Users open and close a sealer's drawer with a key in the drawer's front. Design the cap between finger and switch. Distances are from the circuit board's front face, along the switch's axis.

- Switch: body 6 × 6 mm, 3.5 mm high; round stem of 3.5 mm, its tip at 9.5 mm. It needs 2.5 N and moves 0.3 mm.
- Drawer front: wall from 13 to 15.5 mm on the axis, curving back to a 700 mm radius toward the sides. Its window is 22 × 7 mm with 1.2 mm corners, centred on the stem.
- The cap must stay in if someone pulls at it, and must not rub or jam in the window.
- At rest it should stand just proud of the wall, and a full press should not sink it below.
- It goes onto the switch before the drawer front is fitted.
- Indoor use, wiped with 70% ethanol.
- Quantity: 1,000 a year.

The cap is moulded in ABS, as it combines a socket, a flange and a shaped key in one small piece. Ethanol resistance is to be tested.

The key is 21 × 6 mm, so it has 0.5 mm all round in the window. Its face lies at 15.8 mm, 0.3 mm proud of the wall, and a full press brings it level.

A 24 × 9 mm flange behind the wall overlaps the window by 1 mm on each side and keeps the cap in. It has at least 0.6 mm of play to the curved wall, so it does not hold the switch down.

A round hub takes 4.5 mm of the stem. Its bore is 3.43 mm for the 3.5 mm stem, a light press fit. The hub ends 5 mm from the board and stays 1.2 mm clear of the switch's body when pressed.

A core beyond the stem's tip and two pockets beside the hub leave 1.6 mm under the face. A solid key would be thick there and show sink marks.

The part in build123d (millimetres):

```python
"""Open button; z = 0 is the hub's open end, 5 mm in front of the circuit board, and z points to the finger."""

from build123d import *

WALL = 2.5
STEM_D = 3.5
STEM_FOOT = 5
STEM_TIP = 9.5
KEY_PLAY = 0.6
FRONT_D = 13
OPEN_KEY = (21, 6)
OPEN_BOARD_Y = 2.5
ON = (Align.CENTER, Align.CENTER, Align.MIN)
CUT = Mode.SUBTRACT


def rounds(*steps, z=0, mode=Mode.ADD):
    """Cylinders of (diameter, length), one on the other from z upward."""
    for d, length in steps:
        with Locations((0, 0, z)):
            Cylinder(d / 2, length, align=ON, mode=mode)
        z += length


def socket(length, d=6.4):
    """A hub from z = 0 that is pushed on a switch's stem."""
    Cone(d / 2 - 0.15, d / 2, length, align=ON)
    rounds((STEM_D - 0.07, STEM_TIP - STEM_FOOT), mode=CUT)


top, cap = FRONT_D + OPEN_BOARD_Y - STEM_FOOT + 0.3, WALL + 0.4 + KEY_PLAY
rim = top - cap - 1.2
with BuildPart() as button:
    with BuildSketch(Plane.XY.offset(rim)):  # keeps it behind the drawer's front
        RectangleRounded(OPEN_KEY[0] + 3, OPEN_KEY[1] + 3, 1.5)
    extrude(amount=1.2)
    with BuildSketch(Plane.XY.offset(top - cap)):
        RectangleRounded(*OPEN_KEY, 0.8)
    extrude(amount=cap, taper=1)
    socket(rim + 0.4)
    with BuildSketch(Plane.XY.offset(rim)):
        with GridLocations(13, 0, 2, 1):
            RectangleRounded(5, 3, 0.5)
    extrude(amount=top - rim - 1.6, taper=1, mode=CUT)
    Cone(1.4, 1.3, top - 1.6, align=ON, mode=CUT)

result = button.part
```
